On the back of a rehabilitation glove, an air distributor needs a cover that keeps fingers and cloth off its tubes. Datum is the middle of its base on the fabric, which arches across the hand at 130 mm radius; x points to the fingers, y to the thumb. The distributor is 72 by 7.5 mm, centred at x = -1.5, with its roof 10.5 mm above the fabric. Tubes 6.5 mm across leave 7.8 mm above the fabric: forward at y = 10, -5 and -24, forward but turned 40 degrees to the thumb at y = 32.5, and rearward at y = 32.5. A hose, also 6.5 mm across where it sits on its barb, leaves rearward at the same height at y = -31.5 and carries an 8.2 mm ferrule, which must stay inside when the hose is tugged. The base offers 2.5 mm screw holes at x = 5.7, y = ±16, with faces at z = 2.6. It goes on last, over connected tubes, 20,000 times a year.

Because the tubes are already in place, every opening must reach the rim. I give the five tubes round-topped notches 7.2 mm wide that spread downward, so the cover drops straight on. The hose gets a 7 mm notch, which its ferrule can't pass. A 6 mm notch would grip the ferrule better, but it is 0.5 mm narrower than the hose on its barb, so it would pinch the hose and keep the cover from dropping on freely. At 7 mm the hose has 0.25 mm of room on each side, and the notch still holds the ferrule by 0.6 mm on each side.

It is an ABS moulding with 1.5 mm walls and 1 degree of draft, 79 by 22 mm, and 2 mm wider at the front near the thumb, where a tube leaves at a slant. The rim follows the fabric's arch, and so does the mould's parting line.

The crown has a tighter radius, 110 mm, which brings the ends down toward the hand. The slanted tube sets how far. At 16.5 mm in the middle, the crown clears the hose's ferrule by 1.8 mm, and the distributor's ends by 2.9 mm.

That tube's notch reaches up to z = 7.5 mm. A crown of 85 mm would still clear the ferrule, by 0.2 mm, but it would be down to 6.9 mm at the end wall, so the roof over the notch would thin from 1 mm to a feather edge, which moulds badly and is sharp to the finger. The radius of 110 mm keeps the full 1.5 mm over the notch.

Two 4.4 mm bosses come down to the base's screw faces, with pilot holes for 2.2 mm thread-forming screws driven from below, so the top stays plain.

The part in CadQuery (millimetres):

```python
"""Manifold cover."""

import math
import cadquery as cq

ARCH_R = 130
COVER_L, COVER_W, COVER_H, COVER_CROWN_R, COVER_CORNER, COVER_EDGE, COVER_WALL = 79, 22, 16.5, 110, 5, 2.5, 1.5
SWELL_W, SWELL_FROM, SWELL_TO = 2, 2, 16  # the front edge steps out toward the index finger
NOTCH_W = 7.2
HOSE_NOTCH_W = 7  # clears the hose on its barb, and stops its ferrule
GALLERY_X = -1.5
GALLERY_W = 7.5
BARB_H = 7.8
PORTS = {"Index": (32.5, 40), "Middle": (10, 0), "Ring": (-5, 0), "Little": (-24, 0), "Thumb": (32.5, 180), "Hose": (-31.5, 180)}  # y, heading
MOUNT_X = 5.7
MOUNT_Y = 16
MOUNT_BOSS_D = 4.4
MOUNT_PILOT = 1.75
WELL_TOP = 2.6
DRAFT = 1


def arch_z(y, lift=0):
    return math.sqrt((ARCH_R + lift) ** 2 - y * y) - ARCH_R


def under_arch(lift, radius=None):
    """All below the arch that stands that high over the fabric."""
    radius = radius or ARCH_R + lift
    return cq.Workplane(cq.Plane((-150, 0, lift - radius), (0, 0, -1), (1, 0, 0))).circle(radius).extrude(300)


def port_place(name):
    """The root of a barb, with x along it."""
    y, heading = PORTS[name]
    root = cq.Location((GALLERY_X, y, arch_z(y, BARB_H)), (0, 0, 1), heading)
    return root * cq.Location((GALLERY_W / 2 + (1.5 if heading % 180 else 0), 0, 0))


def cover_plan(inset):
    x, y = COVER_W / 2, COVER_L / 2
    points = [(-x, -y), (x, -y), (x, SWELL_FROM), (x + SWELL_W, SWELL_TO), (x + SWELL_W, y), (-x, y)]
    plan = cq.Wire.makePolygon([cq.Vector(*p) for p in points], close=True)
    plan = plan.fillet2D(40, [v for v in plan.Vertices() if abs(v.Y) < y - 1])
    plan = plan.fillet2D(COVER_CORNER, [v for v in plan.Vertices() if abs(v.Y) > y - 1])
    if inset:
        plan = plan.offset2D(-inset)[0]
    return plan


def cover_body(inset):
    return (
        cq.Workplane("XY")
        .add(cover_plan(inset).moved(cq.Location((0, 0, -8))))
        .toPending()
        .extrude(COVER_H + 10, taper=DRAFT)
        .intersect(under_arch(COVER_H - inset, COVER_CROWN_R - inset))
        .faces(">Z")
        .edges()
        .fillet(COVER_EDGE - inset)
    )


def cover_notches():
    notches = []
    for name in PORTS:
        half = (HOSE_NOTCH_W if name == "Hose" else NOTCH_W) / 2
        flare = (
            cq.Workplane("YZ")
            .polyline([(-half, 0.1), (-half - 1, -16), (half + 1, -16), (half, 0.1)])
            .close()
            .extrude(16)
        )
        notch = cq.Workplane("YZ").circle(half).extrude(16).union(flare)
        notches.append(cq.Workplane(obj=notch.val().moved(port_place(name))))
    return notches


def mounts():
    return [(MOUNT_X, y) for y in (-MOUNT_Y, MOUNT_Y)]


def mount_boss(x, y):
    foot = cq.Vector(x, y, WELL_TOP)
    boss = cq.Solid.makeCone(MOUNT_BOSS_D / 2, MOUNT_BOSS_D / 2 + 0.2, 16, foot)
    pilot = cq.Solid.makeCone(MOUNT_PILOT / 2 + 0.03, MOUNT_PILOT / 2 - 0.06, 10, foot)
    return (
        cq.Workplane(obj=boss)
        .intersect(under_arch(COVER_H - COVER_WALL / 2, COVER_CROWN_R - COVER_WALL / 2))
        .cut(cq.Workplane(obj=pilot))
    )


cover = cover_body(0).cut(cover_body(COVER_WALL)).cut(under_arch(0))
for notch in cover_notches():
    cover = cover.cut(notch)
for x, y in mounts():
    cover = cover.union(mount_boss(x, y))

result = cover
```
